This piece joins a powered wheelchair's wheel to its gearbox shaft. Measure everything from the shaft's collar.

- Shaft: 17 mm diameter, 44 mm long beyond the collar, with a 5 × 5 × 32 mm parallel key standing 2 mm out of it and an M6 thread in its end. A 22 mm washer goes under the end screw.
- Wheel: two plates with 28.7 mm centre holes. The inner one's near face lies at 10 mm, the outer one's far face at 92.5 mm.
- Six M5 screws, 90 mm long, come through both plates from outside on a 47.6 mm circle.
- Torque 20 N m at peak; wheel load 780 N, at 51 mm.
- The wheel must come off from outside.
- Quantity: 40 a year.

Torque decides whether aluminium will do. The key pushes with 20/0.0085 = 2.35 kN on 27 × 2 mm, which is 44 MPa. 6061-T6 carries that and keeps the wheel light.

A 62 × 10 mm flange fills the space between collar and wheel. Its six tapped holes take the last 7.5 mm of the screws. A 28.4 mm pilot runs on through both plates to 92.5 mm and centres them together.

The bore fits the shaft for 45 mm, 1 mm more than the shaft's length, so the end washer pulls on the hub and not on the shaft. Beyond it a 23 mm recess lets washer and screw in from outside, and leaves a 2.7 mm wall. Pilot, recess and bore are turned in one chucking, so the wheel runs true; the keyway is broached.

The model, in CadQuery:

```python
"""Wheel hub."""

import cadquery as cq

PLATE_S = 4.76
STAR_GAP = 36.5  # from the wheel's middle to each star plate
STAR_T = PLATE_S
WHEEL_HALF = STAR_GAP + STAR_T
HUB_PCD, HUB_SCREWS, HUB_PILOT = 47.6, 6, 28.5  # the usual six-hole hub face of 203 mm wheels
HUB_FLANGE_D, HUB_FLANGE_T, HUB_KEYED, HUB_RECESS_D = 62, 10, 45, 23
HUB_L = HUB_FLANGE_T + 2 * WHEEL_HALF
AXLE_D = 17
KEY_W = 5
KEY_TOP = 10.8

pilot, flange = HUB_PILOT / 2 - 0.05, HUB_FLANGE_D / 2
profile = [
    (AXLE_D / 2 + 0.5, 0),
    (flange - 0.5, 0),
    (flange, 0.5),
    (flange, HUB_FLANGE_T),
    (pilot, HUB_FLANGE_T),
    (pilot, HUB_L - 0.5),
    (pilot - 0.5, HUB_L),
    (HUB_RECESS_D / 2, HUB_L),
    (HUB_RECESS_D / 2, HUB_KEYED),
    (AXLE_D / 2, HUB_KEYED),
    (AXLE_D / 2, 0.5),
]
keyway = cq.Workplane("XY").box(KEY_TOP, KEY_W, HUB_KEYED, centered=(False, True, False))
screws = (
    cq.Workplane("XY")
    .polarArray(HUB_PCD / 2, 0, 360, HUB_SCREWS)
    .circle(5 / 2)
    .extrude(HUB_FLANGE_T)
)

result = (
    cq.Workplane("XZ")
    .polyline(profile)
    .close()
    .revolve(360, (0, 0, 0), (0, 1, 0))
    .cut(keyway)
    .cut(screws)
)
```
